A floor in the welded base of a packing machine carries about 7 kg of drives, valves and rail-mounted gear. Dry hall; 60 a year. Datum: middle of the bay, x across, y rearward, in mm.

- Rests on three tubes, 50 wide, running along y at x −450, 0 and 450.
- Corner uprights stand beyond y ±550. A neighbouring floor ends at x −436.
- Units are fixed by M4 screws from above; nobody can hold a nut below. Positions:
  - drives: x 115, 195, 275; y 94, 266
  - rail: x −75, 325; y 0
  - ducts: x −370, −180, −80, 320; y −340, −120, 310
  - valve bank: x −225; y 38, 142
  - dump valve: x −170; y −500, −440
  - regulator: x −288, −232; y −470
  - earth stud: x 175; y −450

The load is light, so the floor is a flat sheet of 1.5 mm DC01 steel, laser cut and welded to the tubes. Three tubes leave no span wider than 400 mm.

It measures 870 × 1,096 mm. That laps 10 mm onto each outer tube, enough for a weld, and leaves 1 mm to the neighbouring floor. In y it stops 2 mm short of the uprights, so it drops in between them.

A 1.5 mm sheet is too thin for an M4 thread, and loose nuts can't be held from below. All 27 fixing holes are therefore 5.4 mm, for clinch nuts pressed in from the underside before welding. The upper face stays flat for the units. Every hole is cut in the same laser run as the outline, so the pattern needs no marking out.

The model, in OpenSCAD:

```openscad
// Drive floor.

$fn = 96;

CLINCH_HOLE = 5.4;  // M4
LENGTH = 2000;
DEPTH = 1200;
CHANNEL_RIGHT = 1050;
TUBE = 50;
SHEET = 1.5;
RIGHT_BAY = LENGTH - CHANNEL_RIGHT - 2 * TUBE;
SIDE_BAY = DEPTH - 2 * TUBE;
RIGHT_PANEL_X = (CHANNEL_RIGHT + LENGTH) / 2;
POWER_RAIL = [1650, 600];
DIN_RAIL = 420;
DRIVES = [1640, 1720, 1800];
DRIVE_Y = 780;
DRIVE_EARS = 86;
DUCT_Y = [260, 480, 910];  // front, middle, rear
DUCT_SCREWS = 35;
DUCT_X = [[1120, 1380], [1410, 1880]];  // short duct, long duct
VALVES = [1300, 690];
VALVE_EARS = 52;
REGULATOR = [1265, 130];
REGULATOR_EARS = 28;
DUMP_VALVE = [1355, 130];
DUMP_EARS = 30;
eps = 0.1;

FLOOR_SCREWS = concat(
    // drives
    [for (x = DRIVES, s = [-1, 1]) [x, DRIVE_Y + s * DRIVE_EARS]],
    // rail
    [for (s = [-1, 1]) POWER_RAIL + [s * (DIN_RAIL / 2 - 10), 0]],
    // ducts
    [for (duct = DUCT_X, x = [duct[0] + DUCT_SCREWS, duct[1] - DUCT_SCREWS], y = DUCT_Y) [x, y]],
    // valves
    [for (s = [-1, 1]) VALVES + [0, s * VALVE_EARS]],
    // dump
    [for (s = [-1, 1]) DUMP_VALVE + [0, s * DUMP_EARS]],
    // regulator
    [for (s = [-1, 1]) REGULATOR + [s * REGULATOR_EARS, 0]],
    // earth
    [[1700, 150]]
);
long = RIGHT_BAY + 20;
wide = SIDE_BAY - 4;
thick = SHEET;

module slab(long, wide, thick) {
    translate([-long / 2, -wide / 2, 0])
        cube([long, wide, thick]);
}

module drill(points, d, depth) {
    for (p = points)
        translate([p[0], p[1], -eps])
            cylinder(d = d, h = depth + 2 * eps);
}

difference() {
    slab(long, wide, thick);
    translate([-RIGHT_PANEL_X, -DEPTH / 2, 0])
        drill(FLOOR_SCREWS, CLINCH_HOLE, thick);
}
```
